This hollow vertical shaft carries and turns the lower plate of a lapping machine. Heights are in mm from the face on which the plate's table sits. The table has a 56 bore and six M5 screws on a 72 circle. Below are a lip seal for a 70 shaft (16 to 26), two taper rollers of 55 bore (31 to 54 and 89 to 112) that need preload, and a gear wheel of 50 bore with two 6 wide keyways (124 to 140). The lower end, at 146, faces a thrust washer. Inside turns a second shaft with a 35 journal, in two bushes 39 outside and 20 long, under a 47 × 7 lip seal at the top. A turning skirt of 59 bore hangs to 15 above the face. Torque is 52 N m, 78 at peaks, at 72 rpm. Abrasive slurry wets the top. Make 120 yearly.

Slurry at the top and a seal that rubs on the shaft call for a stainless steel that hardens, so I choose 420. It is turned from hollow bar, 166 mm long, and all outside seats are ground in one holding so that table, bearings and gear run true together.

The upper bearing butts against the 70 mm seal track. A nut on an M55 × 2 thread pushes the lower one up and sets the preload. Between the seats the shaft drops to 54 mm, so the press fits are no longer than the seats. The seal's track is induction hardened, with a 20° cone from 66 mm that opens the lip.

A 90 mm flange gives the M5 screws 8 mm of thread. Above it a 56 mm spigot rises 20 mm, inside the skirt, and holds the inner seal clear of the slurry.

The tube allows only low keys. At 78 N m each of the two carries 1,560 N on 8 × 1.5 mm in the gear, or 130 MPa. A circlip groove holds the gear from below.

The part in FreeCAD (millimetres):

```python
"""Plate shaft. Its lower end is at z = 0 and the face for the table at z = 146.
The constants that end in _Z and _TOP are heights in the machine, where the lower end is at 274."""

import FreeCAD as App
import Part
from FreeCAD import Vector
from math import cos, radians, sin, sqrt, tan

SLIP = 0.02  # off the shaft, for a keyed or located seat
ROLLER_GRIP = 0.03
SEAL_LEAD_ANGLE = 20  # DIN 3760, where a shaft enters a seal against its lip
DRILL_POINT = 140
COARSE = {5: 0.8}
M55_FINE = (55, 1.3, 52, 3)  # diameter, lead-in, relief diameter, relief width
CIRCLIPS = {50: (47, 2.15)}  # groove diameter, groove width
UNDERCUT_W, UNDERCUT_DEPTH = 2.5, 0.3
UNDERCUT_R, UNDERCUT_ANGLE = 0.6, 15
UNDERCUT_RAMP = UNDERCUT_DEPTH / tan(radians(UNDERCUT_ANGLE))
LOW_SHOULDER = 0.8  # a lower shoulder has none
KEYS = {50: (6, 4, 2.5)}  # width, height, depth in the shaft
KEYWAY_R = 0.5
RECESS_R = 0.5
FACE_W = 16
CORE_GEAR_Z, GEAR_PITCH = 232, 24
SUN_GEAR_Z = CORE_GEAR_Z + GEAR_PITCH
PLATE_GEAR_Z = SUN_GEAR_Z + GEAR_PITCH
PLATE_WHEEL_BORE = 50
KEY_L, SPINDLE_KEYS = 14, 2  # the gear wheel has two keys
HOUSING_TOP = 404
SEAL_W = 7
ROLLER_BORE = 55
ROLLER_W = 23
CONE_SEAT = ROLLER_BORE + ROLLER_GRIP
LOWER_SEAT_Z, UPPER_SEAT_Z, SEAT_OVERRUN = 331, 366, 2
LOCKNUT_TOP = LOWER_SEAT_Z - ROLLER_W
SHAFT_END = 6  # below a tube's gear wheel
PLATE_SHAFT_Z, PLATE_SHAFT_TOP = PLATE_GEAR_Z - SHAFT_END, 440
PLATE_SHAFT_WAIST, PLATE_SHAFT_BORE = 54, 37
SEAL_TRACK, TRACK_ENTRY = 70, 66  # the seal's lead-in begins at the roller cone's shoulder
PLATE_FLANGE_D, PLATE_FLANGE_Z = 90, HOUSING_TOP + 2
TOP_BUSH_Z, BUSH_L = 411, 20
SUN_BUSH_D, SUN_SEAL_D = 39, 47
TABLE_BORE = 56
TABLE_Z = 420
TABLE_CIRCLE = (72, 6, 0)
SHORT_THREAD = 8
PLATE_SEATS = (CONE_SEAT, SEAL_TRACK, TABLE_BORE - SLIP, PLATE_WHEEL_BORE - SLIP)


def spots(diameter, count, first):
    """The places on a circle of holes."""
    angles = [radians(first + 360 * k / count) for k in range(count)]
    return [(diameter / 2 * cos(a), diameter / 2 * sin(a)) for a in angles]


def turned(points, roots=()):
    """The body turned from a half section of (radius, height) points; the square corners in roots are rounded."""
    corners = [Vector(r, 0, z) for r, z in points]
    last, edges = corners[0], []
    for k in range(1, len(corners)):
        corner = corners[k]
        if points[k] in roots:
            u = (corners[k - 1] - corner).normalize()
            v = (corners[(k + 1) % len(corners)] - corner).normalize()
            a, b = corner + u * UNDERCUT_R, corner + v * UNDERCUT_R
            middle = corner + (u + v) * (UNDERCUT_R * (1 - sqrt(0.5)))
            edges += [Part.LineSegment(last, a).toShape(), Part.Arc(a, middle, b).toShape()]
            last = b
        else:
            edges.append(Part.LineSegment(last, corner).toShape())
            last = corner
    edges.append(Part.LineSegment(last, corners[0]).toShape())
    return Part.Face(Part.Wire(edges)).revolve(Vector(0, 0, 0), Vector(0, 0, 1), 360)


def stepped(start, *steps, edge=0.5, zero=0, ground=()):
    """A turned body: each step is a diameter, the height at which it ends and, on a thread or seat, its lead-in.
    Outside corners are chamfered, and the ground diameters are undercut at their shoulders."""
    points, roots, radii = [(0, start)], [], [0, *(step[0] / 2 for step in steps), 0]
    for k, (d, end, *lead) in enumerate(steps):
        r = d / 2
        for z, inward, beside in ((start, 1, radii[k]), (end, -1, radii[k + 2])):
            if d in ground and beside - r > LOW_SHOULDER:
                corner = [(r - UNDERCUT_DEPTH, z), (r - UNDERCUT_DEPTH, z + inward * (UNDERCUT_W - UNDERCUT_RAMP)), (r, z + inward * UNDERCUT_W)]
                roots.append((round(r - UNDERCUT_DEPTH, 4), z - zero))
            else:
                size = max(min(*lead, r - beside), 0) if lead else edge * (r - beside > 4 * edge)
                corner = [(r - size, z), (r, z + inward * size)]
            points += corner[::inward]
        start = end
    return turned(list(dict.fromkeys((round(r, 4), z - zero) for r, z in points + [(0, start)])), roots)


def thread_below(size, shoulder):
    """The steps of a thread and its relief under a shoulder."""
    d, lead, relief, width = size
    return (d, shoulder - width, lead), (relief, shoulder)


def groove_below(shaft, z, play=SLIP):
    """The steps of a shaft's end and the groove of a circlip that bears at z."""
    groove, width = CIRCLIPS[shaft]
    return (shaft - play, z - width), (groove, z)


def seal_lead(track, entry, z):
    """The cone that opens a seal's lip: from the entry's diameter at z, up to the track."""
    return turned([(entry / 2, z), (track / 2, z), (track / 2, z + (track - entry) / 2 / tan(radians(SEAL_LEAD_ANGLE)))])


def bored(start, *steps, lead=0.3, zero=0):
    """A stepped through bore, with a lead-in at both mouths."""
    points = []
    for d, end in steps:
        points += [(d / 2, start), (d / 2, end)]
        start = end
    (r0, z0), (r1, z1) = points[0], points[-1]
    points = [(r0 + lead, z0), (r0, z0 + lead), *points[1:-1], (r1, z1 - lead), (r1 + lead, z1)]
    return turned([(r, z - zero) for r, z in [(0, z0), *points, (0, z1)]])


def tap_blind(z, points, size, depth):
    """Blind threads down from z; the core hole is three pitches deeper and ends in the drill's point."""
    core, floor = round(size - COARSE[size], 1), depth + 3 * COARSE[size]
    tip = floor + core / 2 / tan(radians(DRILL_POINT / 2))
    hole = turned([(0, -tip), (core / 2, -floor), (core / 2, -depth), (size / 2, -depth), (size / 2, 0), (0, 0)])
    return [hole.translated(Vector(x, y, z)) for x, y in points]


def keyseat(shaft, length, z, count=1):
    width, height, depth = KEYS[shaft]
    x, y, straight = shaft / 2 - depth, width / 2, (length - width) / 2
    a, b = Vector(x, -y, z - straight), Vector(x, -y, z + straight)
    c, d = Vector(x, y, z + straight), Vector(x, y, z - straight)
    slot = Part.Wire([
        Part.LineSegment(a, b).toShape(),
        Part.Arc(b, Vector(x, 0, z + length / 2), c).toShape(),
        Part.LineSegment(c, d).toShape(),
        Part.Arc(d, Vector(x, 0, z - length / 2), a).toShape(),
    ])
    seat = Part.Face(slot).extrude(Vector(height, 0, 0))
    seat = seat.makeFillet(KEYWAY_R, [e for e in seat.Edges if abs(e.CenterOfMass.x - x) < 0.001])
    return [seat.rotated(Vector(0, 0, 0), Vector(0, 0, 1), 360 * k / count) for k in range(count)]


def rim(body, diameter, z):
    """The round edge of that size at that height."""
    return [e for e in body.Edges if isinstance(e.Curve, Part.Circle)
            and abs(2 * e.Curve.Radius - diameter) + (e.Curve.Center - Vector(0, 0, z)).Length < 0.001]


foot = PLATE_SHAFT_Z
shaft = stepped(foot, *groove_below(PLATE_WHEEL_BORE, PLATE_GEAR_Z), (PLATE_WHEEL_BORE - SLIP, PLATE_GEAR_Z + FACE_W), *thread_below(M55_FINE, LOCKNUT_TOP + M55_FINE[3]),
                (CONE_SEAT, LOWER_SEAT_Z + SEAT_OVERRUN, 0.5), (PLATE_SHAFT_WAIST, UPPER_SEAT_Z - SEAT_OVERRUN), (CONE_SEAT, UPPER_SEAT_Z + ROLLER_W, 0.5),
                (SEAL_TRACK, PLATE_FLANGE_Z), (PLATE_FLANGE_D, TABLE_Z), (TABLE_BORE - SLIP, PLATE_SHAFT_TOP, 1), zero=foot, ground=PLATE_SEATS)
shaft = shaft.cut(seal_lead(SEAL_TRACK, TRACK_ENTRY, UPPER_SEAT_Z + ROLLER_W - foot))
shaft = shaft.cut(bored(foot, (SUN_BUSH_D, foot + BUSH_L), (PLATE_SHAFT_BORE, TOP_BUSH_Z), (SUN_BUSH_D, PLATE_SHAFT_TOP - SEAL_W), (SUN_SEAL_D, PLATE_SHAFT_TOP), lead=0.5, zero=foot))
shaft = shaft.makeFillet(RECESS_R, rim(shaft, SUN_SEAL_D, PLATE_SHAFT_TOP - SEAL_W - foot))
shaft = shaft.cut(keyseat(PLATE_WHEEL_BORE, KEY_L, PLATE_GEAR_Z + FACE_W / 2 - foot, SPINDLE_KEYS))
shaft = shaft.cut(tap_blind(TABLE_Z - foot, spots(*TABLE_CIRCLE), 5, SHORT_THREAD))

result = shaft
Part.show(result)
```
